- Job: the upright of a pedestal that holds a welding robot's arm above the floor.
- Datum: centre of the floor plate's upper face. The column is welded to this 420 × 420 mm plate and, 522 mm higher, to the underside of a top plate.
- Four gussets, 10 mm thick and 160 mm high, meet it at the foot, on the plate's two centre lines.
- Four M16 bolt ends stand 15 mm out under the top plate, at ±145 mm both ways. They must stay clear.
- Load at the foot: 2.5 kN m of overturning in any direction and 1.2 kN m of twist.
- The top may lean by no more than 0.5 mrad.
- Indoors, with weld spatter.
- 200 a year.

Stiffness sets this part. The moment can come from any side and twists as well, so a closed square tube suits it, and its flat faces take the gussets.

I choose 180 × 180 × 8 mm in S235, with I about 2600 cm⁴. Taking the full moment over the whole height, the lean is 2.5 kN m × 522 mm / EI = 0.24 mrad. A 120 mm tube of the same wall would lean more than 0.8 mrad.

Stress is low: about 9 N/mm² with the moment square to a face, and 12 across the corners.

The tube's corners stay 76 mm clear of the M16 bolt ends. The tube is sawn square to 522 mm, needs no other machining, and is painted after welding.

CAD program (FreeCAD, mm):

```python
"""Column."""

import FreeCAD as App
import Part
from FreeCAD import Vector


def rounded(a0, a1, b0, b1, r, t):
    """A block of height t with its upright edges rounded."""
    block = Part.makeBox(a1 - a0, b1 - b0, t, Vector(a0, b0, 0))
    return block.makeFillet(r, [e for e in block.Edges if e.BoundBox.ZLength > t / 2])


PEDESTAL_H = 560
FOOT_T, TOP_T, COLUMN, COLUMN_WALL = 20, 18, 180, 8
COLUMN_H = PEDESTAL_H - FOOT_T - TOP_T

size = COLUMN
wall = COLUMN_WALL
long = COLUMN_H

half = size / 2

outside = rounded(-half, half, -half, half, 2 * wall, long)
inside = rounded(wall - half, half - wall, wall - half, half - wall, wall, long)

result = outside.cut(inside)
Part.show(result)
```
